A small rack on a training platform stores exercise plates of 180 x 120 x 10 mm, about 0.3 kg each, standing on edge; this part is its bottom. From the centre of its underside, x across the plates and y along them, 3 mm thick ABS panels are glued on top: two ends, 71 mm long, with outer faces at y = ±95, and five walls between them, centred at x = -34, -17, 0, 17 and 34. Four M5 countersunk screws hold the rack to the aluminium deck at x = ±25.5, y = -63 and 57. Each passes through a metal sleeve of 12 mm diameter that takes the screw's clamping force; its top flares at 45 degrees to 13.8 mm, runs straight for the last 0.3 mm, ends flush with this part and is as long as this part is thick. Plates slide over the screws. It is used indoors, and 200 are made a year.

The panels are ABS and glued, so the floor is ABS too and the joint bonds like to like. It is a flat 71 × 190 mm rectangle, flush with the outer panels, cut on a router and drilled in a jig. A laser would melt the edges of ABS this thick and give off toxic fumes, hydrogen cyanide among them.

Thickness follows the screws. An M5 countersunk head, 11.2 mm across, sinks 2.9 mm into its sleeve. At 5 mm, 2.1 mm of sleeve remains below it, and the plates slide over a flush top.

The four holes are 12.2 mm, which gives the sleeves 0.1 mm all round. Their tops open at 45° to 14.4 mm, so the sleeve's flare rests on the cone and holds the floor down. The full screw force goes through metal to the deck. Clamped directly, the plastic would creep and the screws would loosen.

CAD program (CadQuery, mm):

```python
"""Rack floor."""

import cadquery as cq

RACK_AT = (375.5, 168)
RACK_PITCH = 17
RACK_T = 3
RACK_L = 190
RACK_FLOOR_T = 5
RACK_W, RACK_SCREWS = 4 * RACK_PITCH + RACK_T, [(x * RACK_PITCH, y - RACK_AT[1]) for x in (-1.5, 1.5) for y in (105, 225)]
SLEEVE_D, SLEEVE_RIM, SLEEVE_PLAY = 12, (13.8, 0.3), 0.2  # round each of the rack's screws; the rim's diameter and its land


def make_rack_floor():
    rim, land = SLEEVE_RIM
    return (
        cq.Workplane("XY")
        .box(RACK_W, RACK_L, RACK_FLOOR_T, centered=(True, True, False))
        .faces(">Z")
        .workplane(origin=(0, 0, RACK_FLOOR_T))
        .pushPoints(RACK_SCREWS)
        .cskHole(SLEEVE_D + SLEEVE_PLAY, rim + 2 * land, 90)
    )


result = make_rack_floor()
```
